Each front arm of a drone folds on this fixed half of its hinge, and 2,000 are needed a year, for left and right alike. Along the arm's axis from the pivot: clamps bored 40 mm grip it 103 and 153 mm inboard, an M4 screw enters vertically at 127, and the M6 pivot bolt crosses 12 mm to one side of the axis, leaning 20 degrees from upright, with 12.5 mm disc springs under its nut that bear on this piece at their bores. The arm's tongue is 21.8 mm thick with a 9 mm knuckle radius, must stop open against a face 14 mm on the other side of the axis and folded at 120 degrees, and is locked by a sleeve whose 1 in 8 cone measures 48 mm at 12 mm outboard and ends at 30; two 5 mm cores and a 3 mm lead pass through, and the rotor lifts with 230 N at 535 mm.

Clamped shank, locking cone and lead bore share one axis, so this is a turned piece with a milled slot. 6061-T6 machines well and takes a hard anodised coat for the sliding faces.

The shank is 40 mm with a 32 mm bore. At the outer clamp the moment is 230 N x 0.64 m = 147 N m, and the tube's 3,700 mm³ bring that to 40 MPa. The head grows to 48 mm and carries the 1 in 8 seat from 12 to 28 mm, so the sleeve can still travel as it wears. A 16 mm bore takes the leads.

The slot is 22 mm wide. Its back wall, at 14 mm, is the open stop. Its end lies 17.3 mm inboard of the pivot, where the tongue's edge meets it at 120 degrees. Flats leave 6 mm cheeks and seat the bolt's head and the bores of the springs, whose rims overhang the flat by 1.3 mm.

Two locating holes, mirrored about the hinge's plane, let the same piece serve the other side turned over.

CAD program (build123d, mm):

```python
"""Front root. The origin is on the arm's axis, abreast of the pivot; X points outboard, and Z lies along the pivot bolt, 20 degrees from upright."""

import math
from build123d import *

FRONT_FOLD = 120
ARM_D = 40
PIVOT_SLANT = 20  # the rear arms fold first and sink, the front arms rise over them
LOCATOR_X = -127
PIVOT_Y, PIVOT_HOLE = 12, 6.1
ROOT_START, HEAD_START, SLEEVE_START, ROOT_END = -165, -30, 12, 28
HEAD_D = 48
ROOT_BORE = 32
ROOT_WAY = 16
SEAT_Z = 17
SLOT_W, SLOT_R, STOP_Y = 22, 5, -14
KNUCKLE_R = 9
SEAT_TAPER = 1 / 8


def polar(r, degrees):
    return r * math.cos(math.radians(degrees)), r * math.sin(math.radians(degrees))


def outline(points, radius=0, inset=0, plane=Plane.XY):
    with BuildSketch(plane) as sketch:
        Polygon(*points, align=None)
        if radius:
            fillet(sketch.vertices(), radius)
        if inset:
            offset(amount=-inset)
    return sketch.sketch


def pads(centres, w, l, radius=0, plane=Plane.XY):
    with BuildSketch(plane) as sketch:
        with Locations(*centres):
            RectangleRounded(w, l, radius) if radius else Rectangle(w, l)
    return sketch.sketch


def discs(centres, d, plane=Plane.XY):
    with BuildSketch(plane) as sketch:
        with Locations(*centres):
            Circle(d / 2)
    return sketch.sketch


def level(z):
    return Plane.XY.offset(z)


def rounds(d, start, end, centres=((0, 0),), plane=Plane.XY, mode=Mode.ADD):
    """Cylinders that stand on a plane."""
    extrude(discs(centres, d, plane.offset(start)), end - start, mode=mode)


def holes(d, start, end, centres=((0, 0),), plane=Plane.XY):
    rounds(d, start, end, centres, plane, Mode.SUBTRACT)


def block(w, l, start, end, centres=((0, 0),), radius=0, taper=0, mode=Mode.ADD):
    extrude(pads(centres, w, l, radius, level(start)), end - start, taper=taper, mode=mode)


def spun_along_x(profile, mode=Mode.ADD):
    """A profile of (radius, x) revolved about X."""
    revolve(outline([(x, -r) for r, x in profile]), Axis.X, mode=mode)


def slot_end(fold):
    """Where the slot must end for the tongue's edge to stop on it."""
    cos, sin = polar(1, fold)
    return -(KNUCKLE_R - (HEAD_D / 2 - PIVOT_Y) * cos) / sin


def locator_ways(slant):
    """The locating screw comes from above, on the left side and, with the root turned over, on the right."""
    up, across = polar(1, slant)
    return [(0, across, up), (0, across, -up)]


def seat_radius(x):
    return HEAD_D / 2 - (x - SLEEVE_START) * SEAT_TAPER / 2


ROOT_PROFILE = [(ARM_D / 2 - 0.8, ROOT_START), (ARM_D / 2, ROOT_START + 0.8), (ARM_D / 2, HEAD_START - 4), (HEAD_D / 2, HEAD_START),
                *((seat_radius(x), x) for x in (SLEEVE_START, ROOT_END - 0.8)), (seat_radius(ROOT_END) - 0.4, ROOT_END)]
ROOT_FLOOR = HEAD_START - 6
fold = FRONT_FOLD
slant = PIVOT_SLANT

end = slot_end(fold)
with BuildPart() as part:
    spun_along_x([*ROOT_PROFILE, (ROOT_WAY / 2, ROOT_END), (ROOT_WAY / 2, ROOT_FLOOR), (ROOT_BORE / 2, ROOT_FLOOR), (ROOT_BORE / 2, ROOT_START)])
    extrude(pads([(end + 30, 0)], 60, SLOT_W, SLOT_R, Plane.XZ.offset(-STOP_Y)), -HEAD_D, mode=Mode.SUBTRACT)
    for side in (-1, 1):
        block(2 * KNUCKLE_R, HEAD_D, side * SEAT_Z, side * HEAD_D, mode=Mode.SUBTRACT)
    holes(PIVOT_HOLE, -SEAT_Z, SEAT_Z, [(0, PIVOT_Y)])
    for direction in locator_ways(slant):
        holes(4, 0, ARM_D, plane=Plane((LOCATOR_X, 0, 0), z_dir=direction))

result = part.part
```
